A small brass hook keeps a folding pole shut. It needs an axle that stays tight on the pole while the hook still turns with steady friction.

Heights are from the leather's surface.
- Leather: 1 mm thick over wood, with a 7.2 mm hole through it.
- Hook: 3 mm thick, 5.3 mm hole, countersunk at 90° on top for a 7 mm head. Its underside rides at 3 mm, to swing over nail heads.
- Wave washer under the hook: 10 mm outside, 5.3 mm bore, to be squeezed to 0.8 mm.
- Screw: 3.5 × 25 countersunk wood screw, its head level with the hook's top at 6 mm.

Fingers may pry at the hook with 100 N. One per ladder makes 100 a year.

If the screw clamped the hook, it would either jam it or work loose. So the screw is driven hard on the bush, and the bush's length alone sets the washer's squeeze.

It is turned from free-cutting brass bar in one set-up. A 7 mm foot, 1 mm long, goes through the leather and stands on the wood, which doesn't pack down as leather would. Above it a 10 mm flange supports the washer; its top is at 3 − 0.8 = 2.2 mm. The corner above the flange is left sharp, so that the washer lies flat.

The sleeve is 5.2 mm across, with 0.1 mm play in the hook. It ends at 4.9 mm, where the screw's 90° head is 4.8 mm wide, and has a countersink of that size. The head seats there and finishes level with the hook. A 3.6 mm hole passes the screw.

The part in FreeCAD (millimetres):

```python
"""Hook bush. The leather's face is at z = 0."""

import FreeCAD as App
import Part
from FreeCAD import Vector

LEATHER = 1
SCREW_HEAD_D = 7
SCREW_HOLE_D = 3.6
NAIL_HEAD_H = 3
COLLAR_D = 7
WAVE_D = 10
WAVE_GAP = 0.8  # the wave washer's squeezed height, set by the bush
HOOK_T = 3
HOOK_UP = NAIL_HEAD_H  # its underside, above the leather: it swings over the nails
BUSH_D, BUSH_SINK_D = 5.2, 4.8  # the hook's axle, on which its screw is driven tight
BUSH_FLANGE = HOOK_UP - WAVE_GAP
BUSH_TOP = HOOK_UP + HOOK_T - (SCREW_HEAD_D - BUSH_SINK_D) / 2

collar = Part.makeCylinder(COLLAR_D / 2, LEATHER, Vector(0, 0, -LEATHER))
flange = Part.makeCylinder(WAVE_D / 2, BUSH_FLANGE)
axle = Part.makeCylinder(BUSH_D / 2, BUSH_TOP - BUSH_FLANGE, Vector(0, 0, BUSH_FLANGE))
bush = collar.fuse(flange).fuse(axle)

sink_h = (BUSH_SINK_D - SCREW_HOLE_D) / 2  # 90 degree countersink
hole = Part.makeCylinder(SCREW_HOLE_D / 2, LEATHER + BUSH_TOP, Vector(0, 0, -LEATHER))
sink = Part.makeCone(SCREW_HOLE_D / 2, BUSH_SINK_D / 2, sink_h, Vector(0, 0, BUSH_TOP - sink_h))
bush = bush.cut(hole).cut(sink)

result = bush
Part.show(result)
```
